This piece joins a cleaner's nozzle to its tape works, and moves 10 mm rearward at each push. Datum: nozzle axis, x forward, z 0 at mid-thickness, at rest.
- Tray: floor z −3.6, cover z 3.95, side wall's inner face y −6.2, front wall x 98.85 to 100, with a gap 2.7 mm wide at its foot and 3.8 mm from z −2.35 up, where the tape passes. A rib beside the return spring, y −3 to −1.85, backs the rack; from x 66.5 forward it is cut down to z 2.35.
- Gear: module 0.5, 18 teeth, at (64.5, 16), up to z 3.8.
- Return spring: 3 across, 34 long, from x 43 at y −4.6; 7 to 13 N. Its seat in the tray has a 2 mm slot for a rod, open toward the cover.
- Roller: 2.2 bore, at (89.5, 3.55).
- Cam: 2.6×0.9 at (90.4, −4.3), z 0.85 to 2.35; click at 9.2.
- Fresh tape runs along y −1.3, arriving at 16–20° from an empty reel. When it pulls over 1 N, a tooth at (42.5, 3.4) must hold the slider 5.5 in.
- Nozzle: grooves 2.8×9.55, x 110.6 to 126.6, windows from x 113.
- Head spring: 2 across, 0.35 wire, 13 long, from x 169.9 to the head, which has a like peg and moves back 2.2.

Pushes reach 30 N. 200,000 a year.

Rack, springy arms and bearings in one piece call for acetal, injection moulded. A 1.3 mm deck carries the works, and a stem 2.4 mm thick runs forward with tape on both sides.

The rack has 11 teeth, 17 mm in all, for the 10 mm stroke. The click arm is 15 mm long and 1.5 mm thick; lifting it 1 mm strains it 3 × 1.5 × 1 / (2 × 15²) = 1%.

The feeler's arm, 18 mm by 1.4 mm, needs about 0.37 N to swing the 0.9 mm to the tooth. The tape bends 16 to 20° round it when the roll is empty, so that takes 1.1 to 1.3 N of pull.

A 40 mm rod keeps the slender return spring from bowing, and a gusseted lug takes its force. The plug on the stem has barbs, about 0.6 mm high, for the nozzle's windows. Its rear face, at x 110, meets the tray after 10 mm, before the nozzle's end does. So a hard push doesn't load the snap.

The part in CadQuery (millimetres):

```python
"""Slider."""

import cadquery as cq
from math import pi, radians, tan

DRAFT = 0.6
SNUG = 0.1
STROKE = 10
WALL = 1.15
FRAME_SIDE = -7.35
FRAME_END = 100
TAKE_UP = (64.5, 16)
BARB = 0.55
MODULE, TEETH, BACKLASH, RACK_TEETH, DECK = 0.5, 18, 0.08, 11, (2.5, 3.8)  # the gear's and the rack's teeth, and the deck's lower and upper z
PITCH_R, PITCH = MODULE * TEETH / 2, MODULE * pi
SPRING_D = 3
SPRING_X = (43, 77)
SPRING_Y = -4.6
ROD_D = 1.8
ROD_L = 40
ROLLER, ROLLER_R, ROLLER_PIN, STEM_T, STEM_H = (89.5, 3.55), 2.2, 2, 2.4, 6.6
CLICK_ROOT = 82
CLICK_NOSE = (97, -4.4)
CLICK_T = 1.5
BLADE_L = 2.6
BLADE_W = 0.9
BLADE_H = 1.5
BLADE_RAMP = 1.15
FEELER, FEELER_R, FEELER_ROOT, FEELER_T = (46.5, 0.2), 1.5, 64.5, 1.4  # a tape that has run out pulls it aside
LOCK_HOOK = 0.8
TIP = 201.7
PLUG_X, PLUG_L, PLUG_H, CATCH_X, CATCH_L = FRAME_END + STROKE, 16, 9.4, 113, 3.4
NOZZLE_START = PLUG_X + 0.6
FACE = TIP + 0.2
HEAD_L = 19
HEAD_TRAVEL = 2.2
HEAD_SPRING_D = 2
HEAD_WIRE = 0.35
HEAD_SPRING_L = 13
STEM_END, PEG_L = FACE - HEAD_L - HEAD_SPRING_L, (HEAD_SPRING_L - HEAD_TRAVEL) / 2


def drawn(center, r, z0, z1):
    """A round post from z0 down to z1, narrowing by the draft toward z1."""
    height = z0 - z1
    cone = cq.Solid.makeCone(r, r - height * tan(radians(DRAFT)), height, cq.Vector(*center, z0), cq.Vector(0, 0, -1))
    return cq.Workplane(obj=cone)


def blade():
    """The click's nose. It passes the tray's cam, which has the same outline, on one side on the push and on the other on its way back."""
    x, y, land = BLADE_L / 2, BLADE_W / 2, 0.12
    return (
        cq.Workplane("XY", origin=(*CLICK_NOSE, DECK[0]))
        .polyline([(-x, y), (-x, y - land), (BLADE_RAMP - x, -y), (x, -y), (x, land - y), (x - BLADE_RAMP, y)])
        .close()
        .extrude(-BLADE_H)
    )


def peg():
    """Its root grips the head spring's end coils; the two pegs meet at the end of the head's travel."""
    r = HEAD_SPRING_D / 2 - HEAD_WIRE
    cone = cq.Solid.makeCone(r + 0.04, r - 0.12, PEG_L, cq.Vector(STEM_END - 0.02, 0, 0), cq.Vector(1, 0, 0))
    return cq.Workplane(obj=cone)


lug, side, front = FRAME_SIDE + WALL + 0.05, SPRING_Y + SPRING_D / 2 + WALL + SNUG + 0.03, FRAME_END - WALL
(nose, arm), arm_half, feeler = CLICK_NOSE, CLICK_T / 2, FEELER[1] + FEELER_R
rack = TAKE_UP[0] - 2.5 * PITCH, TAKE_UP[0] + (RACK_TEETH - 2.5) * PITCH
line, flank, shelf = TAKE_UP[1] - PITCH_R, tan(radians(20)), ROLLER[1] + ROLLER_R
deck_t = DECK[1] - DECK[0]

# click arm along one edge, rack along the other, and the feeler's arm at the rear
deck = (
    cq.Workplane("XY", origin=(0, 0, DECK[0]))
    .polyline([
        (FEELER_ROOT, side), (SPRING_X[1], side), (SPRING_X[1], lug), (CLICK_ROOT, lug), (CLICK_ROOT, arm - arm_half),
        (nose + BLADE_L / 2, arm - arm_half), (nose + BLADE_L / 2, arm + arm_half), (CLICK_ROOT, arm + arm_half),
        (CLICK_ROOT, arm + arm_half + 1.3), (front, arm + arm_half + 1.3), (front, ROLLER[1]), (ROLLER[0] + 3, ROLLER[1]), (ROLLER[0] + 1, shelf),
        (rack[1] + 5, shelf), (rack[1] + 0.5, line - 1.25 * MODULE), (rack[0] - 1, line - 1.25 * MODULE), (rack[0] - 1, feeler + 1.3),
        (FEELER_ROOT, feeler + 1.3), (FEELER_ROOT, feeler), (FEELER[0], feeler), (FEELER[0], feeler - FEELER_T), (FEELER_ROOT, feeler - FEELER_T),
    ])
    .close()
    .extrude(deck_t)
    .edges("|Z")
    .filter(lambda e: min(abs(e.Center().x - CLICK_ROOT), abs(e.Center().x - FEELER_ROOT)) < 0.01 and e.Center().y > lug + 0.1)
    .fillet(0.5)
)

feeler_plane = cq.Workplane("XY", origin=(*FEELER, DECK[0]))
hook = (
    feeler_plane
    .polyline([(0, 0), (FEELER_R - 0.4, 0), (FEELER_R, FEELER_R + LOCK_HOOK), (0.6, FEELER_R + LOCK_HOOK), (-1, 1)])
    .close()
    .extrude(deck_t)
    .union(feeler_plane.circle(FEELER_R).extrude(deck_t, combine=False))
)
slider = deck.union(hook)

half = (PITCH - BACKLASH) / 4
tooth = (
    cq.Workplane("XY", origin=(rack[0], line, DECK[0]))
    .polyline([(way * (half - h * flank), h) for way, h in ((-1, -1.25 * MODULE), (1, -1.25 * MODULE), (1, MODULE), (-1, MODULE))])
    .close()
    .extrude(deck_t)
)
for i in range(RACK_TEETH):
    slider = slider.union(tooth.translate((i * PITCH, 0, 0)))

slider = (
    slider.union(blade())
    .union(drawn(ROLLER, ROLLER_PIN / 2, DECK[0], -STEM_H / 2))
    .union(drawn(FEELER, FEELER_R - 0.05, DECK[0], -STEM_H / 2))
)

# gusseted lug and rod for the return spring
gusset = (
    cq.Workplane("XZ", origin=(SPRING_X[1], SPRING_Y, 0))
    .polyline([(0, DECK[0]), (0, -SPRING_D / 2), (1.5, -SPRING_D / 2), (CLICK_ROOT - SPRING_X[1], DECK[0])])
    .close()
    .extrude(SPRING_D / 2 - SNUG, both=True)
)
rod = (
    cq.Workplane("YZ", origin=(SPRING_X[1], SPRING_Y, 0))
    .circle(ROD_D / 2)
    .extrude(-ROD_L)
    .faces("<X")
    .edges()
    .chamfer(0.4)
)
slider = slider.union(gusset).union(rod)

# Stem, with the plug and barbs for the nozzle and the head spring's peg
start, end, catch, crest = ROLLER[0] + ROLLER_R + 1, NOZZLE_START + PLUG_L, CATCH_X + 0.2, PLUG_H / 2 + BARB


def plug(x):
    return x, PLUG_H / 2 - (x - NOZZLE_START) * tan(radians(DRAFT))


profile = [
    (STEM_END, 0), (STEM_END - 0.05, STEM_H / 2), (end, STEM_H / 2), plug(end), plug(CATCH_X + CATCH_L - 0.1), (catch + 1.2, crest), (catch, crest),
    plug(catch), plug(PLUG_X), (PLUG_X, STEM_H / 2), (start + 0.1, STEM_H / 2), (start, 0),
]
section = [(way * (STEM_T / 2 - abs(z) * tan(radians(DRAFT))), z) for way, z in ((1, -6), (1, 0), (1, 6), (-1, 6), (-1, 0), (-1, -6))]
stem = (
    cq.Workplane("XZ")
    .polyline(profile + [(x, -z) for x, z in reversed(profile[1:-1])])
    .close()
    .extrude(STEM_T, both=True)
    .intersect(cq.Workplane("YZ").polyline(section).close().extrude(STEM_END + 1))
)

result = slider.union(stem).union(peg())
```
